Two upright air cylinders lift the loading door of a laser cutter. Each stands on a horizontal steel tube of the frame, and this part joins the two.

Take the cylinder's axis at the tube's top as datum. The tube is 80 wide with a 3 mm wall; it has M6 threads on its centre line, 36 to each side of the axis. The cylinder is an ISO size 32: its end is 47 square, with a 30 mm spigot 4 long and four M6 threads on a 32.5 square, 16 deep. Normal thrust is about 130 N; if the regulator fails, 500 N up or down. The cylinder must come off from above, together with this part. 400 a year.

The cylinder's threads face down and the tube's face up, so the two sets of screws have to pass each other. I use a 90 x 50 x 12 mm plate in 6061, cut to outline, then drilled and recessed on the mill.

Four M6 screws go up into the cylinder first. Their heads sink 6.5 mm into the underside, so the plate lies flat on the tube, and 5.5 mm of metal stays under them. The outer pair, 36 mm from the axis, then goes down into the tube. Their heads clear the cylinder's end by 7.5 mm, so a key reaches them from above.

A 30.1 mm recess, 4.5 deep, centres the spigot without bottoming. At 500 N each outer screw carries 250 N, which even a 3 mm tapped wall holds.

The model, in FreeCAD:

```python
"""Cylinder foot."""

import FreeCAD as App
import Part
from FreeCAD import Vector

PZ = Vector(0, 0, 1)
NZ = Vector(0, 0, -1)
CLEARANCE = {2.5: 2.9, 3: 3.4, 4: 4.5, 5: 5.5, 6: 6.6, 8: 9, 10: 11, 16: 18}
COUNTERBORE = {3: 6.5, 4: 8, 5: 10, 6: 11, 8: 15}


def pair(half, centre=0):
    return (centre - half, centre + half)


def grid(xs, ys, zs):
    xs, ys, zs = (v if isinstance(v, (list, tuple)) else [v] for v in (xs, ys, zs))
    return [Vector(x, y, z) for x in xs for y in ys for z in zs]


CYLINDER_HOLES = grid(pair(16.25), pair(16.25), 0)
RAM_SPIGOT = (30, 4)
RAM_FOOT = 12
RAM_FOOT_HOLES = grid(pair(36), 0, 0)


def holes(shape, places, way, d, depth):
    return shape.cut([Part.makeCylinder(d / 2, depth, p, way) for p in places])


def counterbored(shape, places, way, thread, depth, sink):
    shape = holes(shape, places, way, CLEARANCE[thread], depth)
    return holes(shape, places, way, COUNTERBORE[thread], sink)


foot = Part.makeBox(90, 50, RAM_FOOT, Vector(-45, -25, 0))
foot = counterbored(foot, CYLINDER_HOLES, PZ, 6, RAM_FOOT, 6.5)
foot = holes(foot, [Vector(0, 0, RAM_FOOT)], NZ, RAM_SPIGOT[0] + 0.1, RAM_SPIGOT[1] + 0.5)  # ISO mounting 32
foot = holes(foot, RAM_FOOT_HOLES, PZ, 6.6, RAM_FOOT)

result = foot.removeSplitter()
Part.show(result)
```
